A robot's outer body is made of a front and a rear half in 3.6 mm ABS, butted edge to edge down both sides. The joint is filled and painted, and it must not crack when the body is knocked or lifted. Design the piece that backs the joint from inside, one on each side; that makes 80 a year.

Take the joint's line at mid-height of the piece as the datum. There the body's outside is a level oval with half axes of 232 mm across and 204 mm fore and aft, and the joint lies at the widest point. The half width shrinks evenly by about 5.9 mm over the 200 mm of height that is free for you. Allow 0.1 mm for adhesive. Nothing else stands within 50 mm of the wall.

A butt joint in a 3.6 mm wall has almost no area to bond, so the strap adds it. It is 40 mm wide and 160 long, which gives each half about 20 x 160 = 3,200 mm2.

The wall behind the joint is curved. Over 20 mm from the middle it falls away by about 1.1 mm, and it also leans inward toward the top. A flat strip would leave a thick and uneven glue line. The strap's outer face therefore follows the inside of the oval, 0.1 mm off it.

At 80 a year, sintered PA12 gives that curve without a tool. The strap is 4 mm thick, a little more than the wall, so the joint is no softer in bending than the shell beside it by thickness. The inner face runs parallel to the outer one, and there are no holes: adhesive alone holds it, and no screw shows outside.

The part in FreeCAD (millimetres):

```python
"""Upper strap, drawn in its place in the robot: z counts up from the floor, x across and y to the rear from the body's upright axis.
The brief's datum, the joint's line at the strap's mid-height, lies at x = 232, y = 0, z = 840."""

import FreeCAD as App
import Part
from FreeCAD import Vector

WALL = 3.6
GLUE = 0.1
SEAM_Z = 1099
WAIST_Z = 146  # the body's lower edge
WAIST_R = 270
HEAD_A, HEAD_B = 225, 195  # half width and half depth at the seam
BODY_LINES = [
    (152, WAIST_R, WAIST_R), (228, WAIST_R, WAIST_R), (228, 249, 210), (600, 238, 214), (SEAM_Z, HEAD_A, HEAD_B),
]  # z, half width, half depth: the poles of two curves
BROW_Z = 1293
BROW_A = 220
RUN_ON = 45  # the skins run on past their trim lines
NECK_H = 22
STRAP_W, STRAP_L, STRAP_T, STRAP_Z = 40, 160, 4, (340, 840)  # straps behind the bonded seams


def oval(z, a, b):
    """A level ellipse of the shells, starting at -x."""
    edge = Part.Ellipse(Vector(0, 0, z), a, b).toShape()
    return Part.Wire([edge.rotated(Vector(0, 0, 0), Vector(0, 0, 1), 180)])


def head_size(z, inset=0.0):
    """Half width and half depth of the head's straight part."""
    a = HEAD_A + (BROW_A - HEAD_A) * (z - SEAM_Z) / (BROW_Z - SEAM_Z)
    return a - inset, a * HEAD_B / HEAD_A - inset


def body_size(z):
    """Half width and half depth of the body."""
    if not BODY_LINES[0][0] < z < SEAM_Z:
        return head_size(z) if z >= SEAM_Z else (WAIST_R, WAIST_R)
    curve = Part.BezierCurve()
    curve.setPoles([Vector(a, b, height) for height, a, b in BODY_LINES])
    low, high = 0.0, 1.0
    for _ in range(50):  # the curve climbs steadily, so halve towards the height
        middle = (low + high) / 2
        if curve.value(middle).z < z:
            low = middle
        else:
            high = middle
    point = curve.value((low + high) / 2)
    return point.x, point.y


def body_skin(inset=0.0):
    levels = [WAIST_Z - RUN_ON + k * (SEAM_Z + NECK_H - WAIST_Z + 2 * RUN_ON) / 32 for k in range(33)]
    return Part.makeLoft([oval(z, *(v - inset for v in body_size(z))) for z in levels], True, False, False, 8)


z = STRAP_Z[1]

slab = Part.makeBox(300, STRAP_W, STRAP_L, Vector(0, -STRAP_W / 2, z - STRAP_L / 2))
strap = body_skin(WALL + GLUE).common(slab)
strap = strap.cut(body_skin(WALL + GLUE + STRAP_T))

result = strap
Part.show(result)
```
